This receptacle brings three phases (200 V, 2.5 A, 9.3 A at peak) and earth into a sealed motor. Datum: centre of its flat seat on the frame, z up.

- Frame: window 16 × 4.4 mm, corner radius 1.7.
- Gasket: 22 × 10.4 × 1.5 mm round the window; it seals best at 1.2 mm and must not be crushed.
- Two hexagon standoffs, 4 mm across flats, at x = ±13, with M2 studs. They hold the receptacle down and take the plug's screws.
- Phase pins, 1 mm thick, at x = 5.7, 1.9 and -1.9, from z = -10.3 to 6.7; each has a collar at about z = 1.6.
- Earth strip, 1.5 × 0.6 mm: comes in from +y at z = 1.9 to 2.5, turns up at x = -5.7 and ends at z = 8.2.
- Plug: nose 15 × 5.5 mm, groove at x = 4 on its -y side; it must enter one way only.
- IP65; 90 °C; flame-retardant; 100,000 a year.

Three live contacts and earth have to be held, parted and sealed in one piece. It is injection moulded round them in PBT with 30% glass, V0 grade, and the pins' collars key them in.

The base is 32 × 10.4 mm and 3.2 mm high. Its middle is raised by 1.2 mm over the gasket. The two ends stay down as feet and stop the squeeze at 20%, however hard the standoffs are tightened. Their studs pass through 2.4 mm holes in these feet.

A nose of 15.7 × 4.1 mm enters the window by 1 mm and places the receptacle. The floor between gasket and plug is 2 mm thick, so the earth strip runs through its middle with 0.7 mm of plastic on each side.

The shroud rises to z = 8.5, just above the earth blade, with 1.2 mm walls. A key on its inner wall at x = 4 fits the plug's groove and stops a reversed plug. The faces of shroud and nose have 1° of draft.

The part in build123d (millimetres):

```python
"""Power receptacle."""

from functools import cache
from build123d import *

LEAD_IN = 0.3
MOULD_DRAFT = 1
MOULD_PLAY = 0.2  # the room between the feet is longer than the gasket by this
MOULD_R = 0.4
POWER_WINDOW = 16
WINDOW_W = 4.4
WINDOW_R = 1.7
POWER_JACKS = 26
POWER_PITCH = 3.8
*PHASE_PINS, EARTH_X = [POWER_PITCH * (1.5 - k) for k in range(4)]  # U, V, W, earth
GASKET_FITTED = 1.2
GASKET_WEB = 3
BASE_H, BASE_END, NOSE_H, NOSE_PLAY = 3.2, 3, 1, 0.3
SHROUD_W, SHROUD_WALL, RECEPTACLE_H = 8.4, 1.2, 8.5
PIN_D, PIN_TIP, PIN_TAIL = 1, 3.5, 13.5  # above and below the shroud's floor
PIN_COLLAR, PIN_COLLAR_T = 0.15, 0.4  # it keys a pin in the moulding
JACK_HOLE = 2.4
EARTH_LEAD = 1.5  # its blade makes first and breaks last
EARTH_AT = (-12, 12)  # x, y of the screw that holds the earth strip's eye to the frame
EARTH_HOLE = 3.2
TAG_T, TAG_W, TAG_D, TAG_ARM, TAG_FOOT, TAG_BEND = 0.6, 1.5, 6.5, 3, 3.7, 0.6


def section(*points):
    """Half a section, (radius, z), to be revolved about z."""
    with BuildSketch(Plane.XZ) as half:
        Polygon(*points, align=None)
    return half.sketch


def facing_front(z):
    """A sketch plane whose normal is -z."""
    return Plane(origin=(0, 0, z), x_dir=(1, 0, 0), z_dir=(0, 0, -1))


def bent_strip(plane, line, thickness, bend):
    """The edge view of a strip, from the corners of its middle line and its inner bend radius."""
    with BuildSketch(plane) as strip:
        with BuildLine():
            FilletPolyline(*line, radius=bend + thickness / 2)
        trace(line_width=thickness)
    return strip.sketch


def power_contacts():
    return [*(Pos(x, 0, BASE_H) * make_contact_pin() for x in PHASE_PINS), Pos(*EARTH_AT) * make_earth_tag()]


def pin_section(d, stem, tail):
    """(radius, z) from the points of its tail, past the collar, to the tip; z = 0 is the shroud's floor."""
    r, edge, collar = d / 2, d / 5, stem / 2 + PIN_COLLAR
    under, over = (-BASE_H - PIN_COLLAR_T) / 2, (PIN_COLLAR_T - BASE_H) / 2
    return [*tail, (stem / 2, under), (collar, under), (collar, over), (r, over), (r, PIN_TIP - 2 * edge), (r - edge, PIN_TIP), (0, PIN_TIP)]


def contact_pin_section():
    """Its pointed tail reaches a solder terminal inside the motor."""
    return pin_section(PIN_D, PIN_D, [(0, -PIN_TAIL), (PIN_D / 2 - LEAD_IN, -PIN_TAIL), (PIN_D / 2, 2 * LEAD_IN - PIN_TAIL)])


@cache
def make_contact_pin():
    with BuildPart() as pin:
        revolve(section(*contact_pin_section()), Axis.Z)
    return pin.part


def tag_line():
    """(y, z) from the foot: up a step, through the middle of the receptacle's floor, and up into the shroud."""
    rise, back = (GASKET_FITTED + BASE_H - TAG_T) / 2, -EARTH_AT[1]
    return [(0, TAG_T / 2), (-TAG_FOOT, TAG_T / 2), (-TAG_FOOT - rise, rise + TAG_T / 2), (back, rise + TAG_T / 2),
            (back, BASE_H + PIN_TIP + EARTH_LEAD)]


def tag_foot():
    """The eye, and an arm across to the strip."""
    with BuildSketch() as foot:
        Circle(TAG_D / 2)
        Rectangle(EARTH_X - EARTH_AT[0] + TAG_W / 2, TAG_ARM, align=(Align.MIN, Align.CENTER))
        fillet(foot.vertices().group_by(Axis.X)[-1].sort_by(Axis.Y)[-1], TAG_W)
        Circle(EARTH_HOLE / 2, mode=Mode.SUBTRACT)
    return foot.sketch


@cache
def make_earth_tag():
    """Origin under its eye, which lies on bare metal."""
    with BuildPart() as tag:
        extrude(tag_foot(), TAG_T)
        extrude(bent_strip(Plane.YZ.offset(EARTH_X - EARTH_AT[0]), tag_line(), TAG_T, TAG_BEND), TAG_W / 2, both=True)
        chamfer(tag.edges().group_by(Axis.Z)[-1].filter_by(Axis.Y), LEAD_IN)
    return tag.part


window = POWER_WINDOW
jacks = POWER_JACKS
contacts = power_contacts()

gasket, wide, shroud = window + 2 * GASKET_WEB, WINDOW_W + 2 * GASKET_WEB, window + 2
with BuildPart() as body:
    with BuildSketch():
        RectangleRounded(jacks + 2 * BASE_END, wide, BASE_END)
    extrude(amount=BASE_H, taper=MOULD_DRAFT)
    with BuildSketch():
        RectangleRounded(gasket + MOULD_PLAY, wide + 2 * GASKET_WEB, WINDOW_R + GASKET_WEB)
    extrude(amount=GASKET_FITTED, mode=Mode.SUBTRACT)
    with BuildSketch(Plane.XY.offset(GASKET_FITTED)):
        RectangleRounded(window - NOSE_PLAY, WINDOW_W - NOSE_PLAY, WINDOW_R)
    extrude(amount=-GASKET_FITTED - NOSE_H, taper=MOULD_DRAFT)
    with BuildSketch(Plane.XY.offset(BASE_H)):
        RectangleRounded(shroud, SHROUD_W, WINDOW_R)
    extrude(amount=RECEPTACLE_H - BASE_H, taper=MOULD_DRAFT)
    with BuildSketch(facing_front(RECEPTACLE_H)):
        RectangleRounded(shroud - 2 * SHROUD_WALL, SHROUD_W - 2 * SHROUD_WALL, WINDOW_R / 2)
        with Locations((window / 4, SHROUD_W / 2 - SHROUD_WALL)):
            RectangleRounded(SHROUD_WALL, 2 * SHROUD_WALL, LEAD_IN, mode=Mode.SUBTRACT)
    extrude(amount=RECEPTACLE_H - BASE_H, taper=MOULD_DRAFT, mode=Mode.SUBTRACT)
    floor, deck = body.faces().filter_by(Plane.XY).group_by(Axis.Z)[-2].sort_by(SortBy.AREA)
    fillet(floor.edges() + deck.inner_wires()[0].edges(), MOULD_R)
    add(contacts, mode=Mode.SUBTRACT)  # it is moulded over them
    with GridLocations(jacks, 0, 2, 1):
        Hole(JACK_HOLE / 2)

result = body.part
```
